On each side of a prosthetic knee's painted cover a small round piece marks the knee's axis, which the technician sights on when he aligns the leg.
- Seat in the cover: a flat-floored recess 17.4 mm across and at most 1.4 mm deep, since the cover is curved, with a 14.2 mm hole through its middle. The printed wall behind the floor is about 2 mm thick.
- It may stand up to 2 mm proud of the cover, since trousers slide over it.
- It must sit centred and show its middle clearly.
- It sees knocks, sweat and rain, but carries no load.
- Two per leg, 800 a year.

Knocks and sliding cloth would soon wear paint off a printed piece here, so I turn it from 6061 bar and anodise it. The head is 17 mm across and 2 mm thick. It fills the recess and stands about 0.6 to 1.5 mm proud, as the cover curves away, with a 0.6 mm chamfer so that cloth doesn't catch.

A 14 mm spigot, 2 mm long, centres it in the hole with 0.1 mm all round and adds area for the glue. It ends about level with the back of the wall. To show the middle I mill a ring into the face, 13 mm in mean diameter, 1 mm wide and 0.4 deep; it is concentric with the axis and survives wear better than a printed mark. A 0.4 mm chamfer leads the spigot in.

The model, in OpenSCAD:

```openscad
// Pivot cap.

$fn = 96;

LEAD = 0.4;  // lead-in chamfer at the spigot's end
CAP_D = 17;
CAP_T = 2;
CAP_SPIGOT_D = 14;
CAP_SPIGOT_L = 2;
CAP_RING_D = 13;
CAP_CHAMFER = 0.6;
CAP_RING_W = 1;
CAP_RING_DEPTH = 0.4;
eps = 0.01;

CAP_PROFILE = [
    [0, -CAP_SPIGOT_L],
    [CAP_SPIGOT_D / 2 - LEAD, -CAP_SPIGOT_L],
    [CAP_SPIGOT_D / 2, LEAD - CAP_SPIGOT_L],
    [CAP_SPIGOT_D / 2, 0],
    [CAP_D / 2, 0],
    [CAP_D / 2, CAP_T - CAP_CHAMFER],
    [CAP_D / 2 - CAP_CHAMFER, CAP_T],
    [0, CAP_T]
];

module ring_groove() {
    translate([0, 0, CAP_T - CAP_RING_DEPTH])
        linear_extrude(CAP_RING_DEPTH + eps)
            difference() {
                circle(d = CAP_RING_D + CAP_RING_W);
                circle(d = CAP_RING_D - CAP_RING_W);
            }
}

difference() {
    rotate_extrude() polygon(CAP_PROFILE);
    ring_groove();
}
```
